Needed: 180,000 a year of the partition between neighbouring ports in a four-port SFP cage, three to a cage. In mm: y back from the mouth, z up from the board.
- Openings are 14.0 wide at 14.25 pitch and 48.8 deep.
- Roof: underside z 9.45, 0.25 thick, slots 2.1 x 0.35 at y 1.6, 11.6, 26.6, 41.6. It bends down to the rear wall with a 0.75 inside radius.
- Floor: z 0.25 to 0.5, ending at y 36.5, with the same slots at y 1.6, 16.6, 26.6, and at the board holes.
- Board: 1.6 thick, holes 1.05 across at y 11.6, 21.6, 31.6, 41.6.
- A spring band, 0.2 thick and 1.2 high, lies against the rear wall from z 0.5 and must be held there.
- Earth springs leave 0.8 of width round the foremost slots.
- It ties roof and floor together when a transceiver is pulled with 90 N.

The pitch leaves 0.25 mm between openings, so the divider is a flat blank of 0.25 mm phosphor bronze, nickel-plated like a contact part. Blanking needs no bends, which suits the quantity.

Four tabs pass through the roof and three through the floor. After fitting they are coined to heads 0.6 mm wide and 0.125 mm high. Under the floor that uses half of the 0.25 mm gap to the board, and at the mouth the heads fit in the 0.8 mm between the earth springs.

Four eyed pins, 1.24 mm wide, press into the 1.05 mm board holes and need no solder. The front three pass the floor on necks 2 mm wide.

The lower edge stands on the floor up to y 36.7, then steps down to the board. A notch 0.2 mm deep and 1.3 mm high in the rear edge traps the spring band against the rear wall. The upper rear corner is cut out by 0.7 mm for the roof's bend.

The model, in FreeCAD:

```python
"""Cage divider. Its tabs pass through roof and floor, and are coined over them; a notch in its rear edge holds the kick spring to the rear wall."""

import FreeCAD as App
import Part
from FreeCAD import Vector

PORT_H = 8.95
PORT_L = 48.8
CAGE_T = 0.25
PORT_Z, FLOOR_L = 0.5, 36.5
ROOF_Z = PORT_Z + PORT_H
KEY_W, KEY_Y, COIN_W, COIN_H = 2, (1.6, 11.6, 26.6, 41.6), 0.6, 0.125  # divider tabs, coined over the roof
CLASP_Y = (16.6, 26.6)
FLOOR_KEY_Y = (KEY_Y[0], *CLASP_Y)  # divider tabs, coined under the floor
PIN_Y = (11.6, 21.6, 31.6, 41.6)
PIN_W = 1.24
PIN_L = 3.05
KICK_T = 0.2
KICK_BAND = 1.2


def sheet(points):
    """Outline of (y, z) points, as sheet metal centred on x = 0."""
    outline = Part.makePolygon([Vector(-CAGE_T / 2, y, z) for y, z in points + points[:1]])
    return Part.Face(outline).extrude(Vector(CAGE_T, 0, 0))


def press_pin():
    """Eye-of-the-needle pin, hanging from the board's top face."""
    side = [(0.4, 0.5), (0.4, -0.1), (PIN_W / 2, -0.6), (PIN_W / 2, -1.4), (0.2, -PIN_L)]
    blank = sheet(side + [(-y, z) for y, z in reversed(side)])

    x, r = -CAGE_T / 2, 0.55 / 2
    top, bottom = -1.05 + 1.5 / 2, -1.05 - 1.5 / 2
    a = Vector(x, r, bottom + r)
    b = Vector(x, r, top - r)
    c = Vector(x, -r, top - r)
    d = Vector(x, -r, bottom + r)
    eye = Part.Wire(
        [
            Part.LineSegment(a, b).toShape(),
            Part.Arc(b, Vector(x, 0, top), c).toShape(),
            Part.LineSegment(c, d).toShape(),
            Part.Arc(d, Vector(x, 0, bottom), a).toShape(),
        ]
    )
    return blank.cut(Part.Face(eye).extrude(Vector(CAGE_T, 0, 0)))


coined = True

head_w, head_h = (COIN_W, COIN_H) if coined else (CAGE_T, COIN_W * COIN_H / CAGE_T)

plate = sheet(
    [
        (0, PORT_Z),
        (FLOOR_L + 0.2, PORT_Z),
        (FLOOR_L + 0.2, 0),
        (PORT_L, 0),
        (PORT_L, PORT_Z),
        (PORT_L - KICK_T, PORT_Z),
        (PORT_L - KICK_T, PORT_Z + KICK_BAND + 0.1),
        (PORT_L, PORT_Z + KICK_BAND + 0.1),
        (PORT_L, ROOF_Z - 0.7),
        (PORT_L - 0.7, ROOF_Z - 0.7),
        (PORT_L - 0.7, ROOF_Z),
        (0, ROOF_Z),
    ]
)

tabs = [
    Part.makeBox(CAGE_T, KEY_W, CAGE_T, Vector(-CAGE_T / 2, y - KEY_W / 2, z))
    for y, z in [(y, ROOF_Z) for y in KEY_Y] + [(y, PORT_Z - CAGE_T) for y in FLOOR_KEY_Y]
]

shoulders = [Part.makeBox(CAGE_T, KEY_W, PORT_Z, Vector(-CAGE_T / 2, y - KEY_W / 2, 0)) for y in PIN_Y]

heads = [
    Part.makeBox(head_w, KEY_W, head_h, Vector(-head_w / 2, y - KEY_W / 2, z))
    for y, z in [(y, ROOF_Z + CAGE_T) for y in KEY_Y] + [(y, PORT_Z - CAGE_T - head_h) for y in FLOOR_KEY_Y]
]

pin = press_pin()
pins = [pin.translated(Vector(0, y, 0)) for y in PIN_Y]

result = plate.multiFuse(tabs + shoulders + pins + heads).removeSplitter()
Part.show(result)
```
